Design the dry housing for a glider's rudder motor, which hangs in the flooded tail at up to 121 bar. Measure down from the underside of the head that closes it. The head's spigot needs a 34 mm bore; it is 12 mm long, with an O-ring between 3 and 5.7 mm down. Four M4 cap screws, with 7 mm heads, come up from below at ±16.5 mm in both directions. A 33.9 mm motor carrier must rest on a step 27 mm down and passes on 342 N of shaft thrust. Below it hangs a motor 22 mm across, 75 mm long with its terminals. A cable fitting with a 10 mm long M10x1 thread enters from underneath and needs 16 mm of height. A frame member lies 136 mm down, and floats leave 60 mm of width. We build 40 a year.

External pressure and a row of concentric seats call for a round can, turned from solid 6061-T6 and anodised.

The outside is 39 mm, because the screw heads come to within 19.8 mm of the axis and must pass the wall. That leaves 2.5 mm around the 34 mm seat. The hoop stress at its inner face is 2 × 12.1 × 19.5² / (19.5² − 17²) = 101 MPa, against a yield of about 240. Below the step the bore narrows to 25 mm, which clears the motor and leaves a 4.5 mm ledge to take the shaft's thrust.

The bore is 108 mm deep, so 6 mm remain under the terminals for leads. The 10 mm floor holds the fitting's whole thread. At 118 mm overall, the can and its fitting end 2 mm above the frame. The flange is 55 mm across and 6 thick. A 2 mm long taper at the mouth eases the O-ring in.

The model, in build123d:

```python
"""Rudder can."""

from build123d import *

CLEAR = {2: 2.4, 2.5: 2.9, 3: 3.4, 4: 4.5, 5: 5.5, 6: 6.6, 8: 9}  # ISO 273 clearance holes
PORT_D = 10
SPAR_Z = 72
CAN_FLANGE_D = 55
CAN_SCREW = 16.5
HEAD_T = 8
HEAD_SPIGOT_L = 12
CAN_D, CAN_SEAT_D, CAN_BORE, CAN_FLANGE_T, CAN_L, CAN_FLOOR = 39, 34, 25, 6, 118, 10
MOTOR_CUP_L = 15
HEAD_Z = SPAR_Z - HEAD_T
THRUST_Z = HEAD_Z - HEAD_SPIGOT_L  # lower end of the head's spigot
RUDDER_MOTOR_Z = THRUST_Z - MOTOR_CUP_L
HANG = (Align.CENTER, Align.CENTER, Align.MAX)


def outline(*points, plane=Plane.XZ):
    """A closed sketch through points; (u, v, radius) is reached by an arc, clockwise if the radius is positive."""
    with BuildSketch(plane) as sketch:
        with BuildLine():
            for a, b in zip(points, points[1:] + points[:1]):
                RadiusArc(a[:2], b[:2], b[2]) if len(b) > 2 else Line(a[:2], b)
        make_face()
    return sketch.sketch


def corners(u, v):
    return [(a * u, b * v) for a in (-1, 1) for b in (-1, 1)]


def on(height, points):
    return Locations(*[(u, v, height) for u, v in points])


def bore(d, depth, lead_in=0.0):
    Cylinder(d / 2, depth, align=HANG, mode=Mode.SUBTRACT)
    if lead_in:
        Cone(d / 2, d / 2 + lead_in, lead_in, align=HANG, mode=Mode.SUBTRACT)


with BuildPart() as can:
    revolve(outline((0, -CAN_L), (CAN_D / 2 - 1, -CAN_L), (CAN_D / 2, 1 - CAN_L), (CAN_D / 2, -CAN_FLANGE_T), (CAN_FLANGE_D / 2, -CAN_FLANGE_T), (CAN_FLANGE_D / 2, 0),
                    (CAN_SEAT_D / 2 + 0.5, 0), (CAN_SEAT_D / 2, -2), (CAN_SEAT_D / 2, RUDDER_MOTOR_Z - HEAD_Z), (0, RUDDER_MOTOR_Z - HEAD_Z)), Axis.Z)
    bore(CAN_BORE, CAN_L - CAN_FLOOR)
    bore(PORT_D, CAN_L)
    with on(0, corners(CAN_SCREW, CAN_SCREW)):
        bore(CLEAR[4], CAN_FLANGE_T)

result = can.part
```
